This part carries the servo that turns a desktop robot's body, and clamps the inner ring of the body's bearing (bore 85 mm, 13 mm wide) from below against the body shell; heights here are from the bearing's lower face, on its axis. The servo case, 20 x 34 mm, stands at height 0 with 2 mm screws at x ±8, y 7.5 and -22.5 mm (front negative), its 16 mm horn reaches down 3 mm on the axis, and the shell brings a spigot down to 10.5 mm, four 2.9 mm screws at radius 39.3 mm on the diagonals, and a 6 mm wide key at the front, 41 mm out, down to 7.7 mm. The fixed foot below has its floor at -4.5 mm, a 12 mm wide stop at the back (radius 40.5 to 45 mm, top at -2.6 mm) and an upright lead tube, 8.4 mm across, 31.5 mm behind the axis, which must pass freely over ±160°; torque reaches 0.9 N m, 0.6 kg hangs from the part when the robot is lifted, and 10,000 are needed a year.

The tube's path decides the shape. It needs an open ring-shaped slot, so the servo's bed hangs from the rim by a single spoke at the front, 7 mm wide.

That spoke takes the full 0.9 N m. A 2.2 mm floor alone would see about 50 MPa, more than ABS stands. Two upright ribs, 6 mm high, bring it down to 16 MPa.

The plate is moulded in ABS, and the bearing seat is then milled to 84.98 mm, since a moulded diameter varies too much for a bearing. A flange of 45.4 mm radius sits under the inner ring. The rim ends at 10.2 mm, 0.3 mm short of the spigot, so the screws clamp the ring before the two plastics meet.

A notch in the front of the rim takes the key. Below it, a lug 1.9 mm deep meets the foot's stop at 163°. Low ribs guide the servo's sides.

The part in CadQuery (millimetres):

```python
"""Turning plate. The bearing's lower face, height 0 in the brief, is at z = BEARING_Z here; the front is toward -y."""

import math
import cadquery as cq

DRAFT = 0.6
WALL = 2.2
RIB = 1.6
SMALL, MEDIUM, LARGE = 2, 2.5, 2.9  # tapping screws
PILOT = {SMALL: 1.6, MEDIUM: 2.0, LARGE: 2.3}
CLEAR = {SMALL: 2.2, MEDIUM: 2.8, LARGE: 3.2}
LEAD_IN = 0.3
SERVO_W = 20
SERVO_L = 34
SERVO_NOSE = 9.5
HORN_D = 16
SERVO_HOLES = [(x, y) for x in (-8, 8) for y in (7.5, -22.5)]
SERVO_TAIL = SERVO_L - SERVO_NOSE
BEARING_BORE = 85
BEARING_Z = 43.5
INNER_SEAT = BEARING_BORE - 0.02
SEAT_STOCK = 0.4
TURN_FLANGE, TURN_TOP, TURN_OPENING, TURN_CIRCLE, TURN_BOSS = 45.4, 53.7, 36.4, 39.3, 5.6
TURN_HUB, TURN_BED, TURN_SPOKE, TURN_KEY = 14, (25, 26.3), 7, (6, 3)  # the servo's bed: width and reach; the key: width and depth
YAW_STOP, STOP_H = (40.5, 45, 6), 1.9  # two lugs meet 3 degrees past the range and save the cables


def lean(root, tip):
    """What the draft takes off a side between two heights."""
    return abs(tip - root) * math.tan(math.radians(DRAFT))


def around(radius, angle):
    """The point at that radius, so many degrees from the front toward +x."""
    return radius * math.sin(math.radians(angle)), -radius * math.cos(math.radians(angle))


def peg(d, root, tip):
    """A boss or core pin: d across at its tip, growing toward its root."""
    cone = cq.Solid.makeCone(d / 2 + lean(root, tip), d / 2, abs(tip - root), cq.Vector(0, 0, root), cq.Vector(0, 0, tip - root))
    return cq.Workplane(obj=cone)


def lead_in(d, mouth, end):
    """A chamfer at the mouth of a hole."""
    cone = cq.Solid.makeCone(d / 2 + LEAD_IN, d / 2 - LEAD_IN, 2 * LEAD_IN, cq.Vector(0, 0, mouth), cq.Vector(0, 0, end - mouth))
    return cq.Workplane(obj=cone)


def pilot(d, mouth, end):
    """A drafted hole with a lead-in, d across half way down."""
    return peg(d - lean(mouth, end), mouth, end).union(lead_in(d, mouth, end))


def blade(x0, x1, y0, y1, root, tip):
    """A rib, wall or pocket: these sizes at its tip, growing toward its root."""
    grow = 2 * lean(root, tip)
    plane = cq.Plane(((x0 + x1) / 2, (y0 + y1) / 2, root), (1, 0, 0), (0, 0, tip - root))
    return cq.Workplane(plane).rect(x1 - x0 + grow, y1 - y0 + grow).extrude(abs(tip - root), taper=DRAFT)


def turned(*points):
    """A ring or disc of that (radius, height) section about z."""
    return cq.Workplane("XZ").polyline(points).close().revolve(360, (0, 0, 0), (0, 1, 0))


TURN_SCREWS = [around(TURN_CIRCLE, 45 + 90 * k) for k in range(4)]


def turning_plate_moulding():
    under, seat = BEARING_Z - WALL, BEARING_BORE / 2
    plate = turned((0, under), (TURN_FLANGE, under), (TURN_FLANGE, BEARING_Z), (seat + SEAT_STOCK, BEARING_Z), (seat + SEAT_STOCK - 0.15, TURN_TOP - 0.85), (seat - 0.6, TURN_TOP),
                   (seat - 2, TURN_TOP), (seat - 2.15, BEARING_Z), (0, BEARING_Z))
    for x, y in TURN_SCREWS:
        plate = plate.union(peg(TURN_BOSS, BEARING_Z, TURN_TOP).translate((x, y, 0)))
        plate = plate.cut(pilot(PILOT[LARGE], TURN_TOP, BEARING_Z).translate((x, y, 0)))
    plate = plate.cut(blade(-TURN_KEY[0] / 2 - 0.1, TURN_KEY[0] / 2 + 0.1, -TURN_FLANGE, -TURN_OPENING, TURN_TOP, TURN_TOP - TURN_KEY[1]))  # for the lower shell's key
    plate = plate.union(blade(-YAW_STOP[2], YAW_STOP[2], -YAW_STOP[1], -YAW_STOP[0], under, under - STOP_H))

    floor = cq.Workplane("XY", origin=(0, 0, under))
    bed = (  # the servo's bed
        floor.moveTo(0, -TURN_FLANGE / 2).rect(TURN_BED[0], TURN_FLANGE).extrude(WALL)
        .intersect(floor.circle(TURN_BED[1]).extrude(WALL))
        .union(floor.circle(TURN_HUB).extrude(WALL))
        .union(floor.moveTo(0, -TURN_FLANGE / 2).rect(TURN_SPOKE, TURN_FLANGE).extrude(WALL))
        .cut(floor.circle(HORN_D / 2 + 0.7).extrude(WALL))
        .cut(floor.pushPoints(SERVO_HOLES).circle(CLEAR[SMALL] / 2).extrude(WALL))
    )
    # the way of the foot's sleeve, all round but for the spoke
    plate = plate.cut(floor.circle(TURN_OPENING - 0.1).extrude(WALL).cut(bed))

    for side in (-1, 1):
        x = side * (SERVO_W + RIB + 0.6) / 2  # the servo's cradle
        plate = plate.union(blade(x - RIB / 2, x + RIB / 2, SERVO_HOLES[1][1], SERVO_NOSE / 2, BEARING_Z, BEARING_Z + 6))
        x = side * (TURN_SPOKE - RIB - 0.2) / 2  # the spoke's ribs
        plate = plate.union(blade(x - RIB / 2, x + RIB / 2, 1.5 - seat, -SERVO_TAIL - 0.4, BEARING_Z, BEARING_Z + 6))
    return plate


result = turning_plate_moulding().cut(
    turned((INNER_SEAT / 2, BEARING_Z), (TURN_FLANGE, BEARING_Z), (TURN_FLANGE, TURN_TOP), (INNER_SEAT / 2, TURN_TOP))
)
```
